- Movable tailstock of an egg plotter: it slides on two rods, locks there, and carries the screw that presses on the egg.
- Datum: the table and the post's face toward the egg.
- Rods: 6 mm h9 aluminium, level, 10 mm either side of the middle, 11.5 mm up.
- Screw: M5 x 0.8 threaded rod, parallel to the rods, 68 mm up. It turns by hand at every change of egg, so its thread must not wear out.
- The screw's knob assembly starts 51.7 mm behind the face and must be able to come 25 mm closer.
- Thrust: 8 N on the screw, away from the egg.
- The lock must not mark the rods.
- It also stands on the table, on two pads of 15 x 15 x 1 mm, at least 50 mm apart over all.
- 100 a year; indoors.

The thrust acts 56.5 mm above the rods, so the post is mainly a small beam. Its column is 14 x 16 mm, deep in the direction of the push, with a 5 mm slot up the middle. At the slot's foot the stress is 8 x 51 / 384 = 1.1 MPa. A gusset widens the column toward the rods.

The post is printed in PETG lying on its front face, so the thrust bends it along the layers instead of prising them apart.

A steel M5 nut is trapped in a slot at the head, 2.4 mm from the front face, and a 5.1 mm bore guides the rod. Below, two sleeves 20 mm long slide on 6.1 mm bores. The post's length leaves the knob 31.7 mm of forward travel.

A nylon-tipped M3 set screw locks one rod without marking it. Its nut sits under the roof of a slanted boss, which takes the screw's force. The legs spread to 60 mm.

CAD program (CadQuery, mm):

```python
"""Tail post. Origin on the floor, in the face toward the egg."""

import math

import cadquery as cq

EGG_Z = 68
ROD_D = 6
ROD_PITCH = 20
LONG_Z = 11.5
SLIDE_D = 6.1  # bores that slide on the rods
SLEEVE_D = 13.5
LEAD_IN = 0.5
EDGE = 0.5
TOE_OUT, TOE_IN, TOE_H = 30, 15, 4.2
PAD_T = 1
TOE = [(TOE_IN, TOE_H), (TOE_IN, PAD_T), (TOE_OUT, PAD_T), (TOE_OUT, TOE_H)]
LOW_LEG = [(ROD_PITCH / 2, LONG_Z), (ROD_PITCH / 2, 5), *TOE, (TOE_IN, LONG_Z)]
M3_CLEAR = 3.4
POST_L, COLUMN_L, COLUMN_HALF, HEAD_D = 20, 16, 7, 19
GUSSET_T, GUSSET_HALF, GUSSET_TOP = 5, 11.5, 55
POST_SLOT = (5, 17, 56)  # width, from, to
LOCK_BOSS = (9, 9.5, 9.5)
LOCK_NUT_R = 4.3
POST_LOCK = cq.Plane(cq.Location((LOCK_BOSS[0] / 2, ROD_PITCH / 2, LONG_Z), (1, 0, 0), -60))
TAIL_GUIDE_D = 5.1
NUT_WEB = 2.4
NUT_M3 = (3, 5.5, 2.4)
NUT_M5 = (5, 8, 4.7)
NUT_PLAY = 0.3
SIDES = (-1, 1)


def both_sides(half):
    """A closed outline from its right half."""
    return half + [(-u, v) for u, v in reversed(half) if u]


def bore(d, depth):
    """The cutter for a through hole along +X, with a lead-in at both ends."""
    r = d / 2
    profile = [(0, 0), (0, r + LEAD_IN), (LEAD_IN, r), (depth - LEAD_IN, r), (depth, r + LEAD_IN), (depth, 0)]
    return cq.Workplane("XY").polyline(profile).close().revolve(360, (0, 0, 0), (1, 0, 0))


def nut_slot(workplane, nut, reach):
    """The cutter for a captive nut, with its way out along the workplane's X (-X if reach is negative)."""
    width, thickness = nut[1] + NUT_PLAY, nut[2] + NUT_PLAY
    return (
        workplane.polygon(6, width / math.cos(math.pi / 6))
        .extrude(thickness)
        .center(reach / 2, 0)
        .rect(abs(reach), width)
        .extrude(thickness)
    )


# Sleeves and head
post = (
    cq.Workplane("YZ")
    .pushPoints([(side * ROD_PITCH / 2, LONG_Z) for side in SIDES])
    .circle(SLEEVE_D / 2)
    .moveTo(0, EGG_Z)
    .circle(HEAD_D / 2)
    .extrude(POST_L)
)

# Legs, column and gusset
leg = cq.Workplane("YZ").polyline(LOW_LEG).close().extrude(COLUMN_L)
column = (
    cq.Workplane("YZ")
    .polyline(both_sides([(COLUMN_HALF, LONG_Z - 1), (COLUMN_HALF, EGG_Z)]))
    .close()
    .extrude(COLUMN_L)
)
gusset = (
    cq.Workplane("YZ")
    .polyline(both_sides([(GUSSET_HALF, LONG_Z + ROD_D - 1), (COLUMN_HALF, GUSSET_TOP)]))
    .close()
    .extrude(GUSSET_T)
)
post = post.union(column).union(leg).union(leg.mirror("XZ")).union(gusset)
post = post.faces(">X").edges().chamfer(EDGE)

# The upper edges of the toes' tips
post = post.edges().filter(
    lambda e: abs(abs(e.Center().y) - TOE_OUT) < 1e-3 and abs(e.Center().z - TOE_H) < 1e-3
).chamfer(EDGE)

post = post.union(cq.Workplane(POST_LOCK).box(*LOCK_BOSS, centered=(True, True, False)))

# Upright slot, with a chamfer at its mouth
width, low, high = POST_SLOT
post = post.cut(
    cq.Workplane("YZ").center(0, (low + high) / 2).slot2D(high - low, width, 90).extrude(COLUMN_L)
)
post = post.edges(
    cq.selectors.BoxSelector(
        (COLUMN_L - EDGE, -width, low - EDGE),
        (COLUMN_L + EDGE, width, high + EDGE),
    )
).chamfer(EDGE)

# The tail screw's nut is captive in a slot from the side, open toward +Y
post = post.cut(nut_slot(cq.Workplane("YZ", origin=(NUT_WEB, 0, EGG_Z)), NUT_M5, HEAD_D))
post = post.cut(cq.Workplane("YZ", origin=(0, 0, EGG_Z)).circle(TAIL_GUIDE_D / 2).extrude(POST_L))

for side in SIDES:
    post = post.cut(bore(SLIDE_D, POST_L).translate((0, side * ROD_PITCH / 2, LONG_Z)))

# A nylon-tipped set screw locks the post; its nut is captive under the boss's roof
post = post.cut(cq.Workplane(POST_LOCK).circle(M3_CLEAR / 2).extrude(LOCK_BOSS[2]))
post = post.cut(nut_slot(cq.Workplane(POST_LOCK).workplane(offset=LOCK_NUT_R), NUT_M3, -LOCK_BOSS[0]))

result = post
```
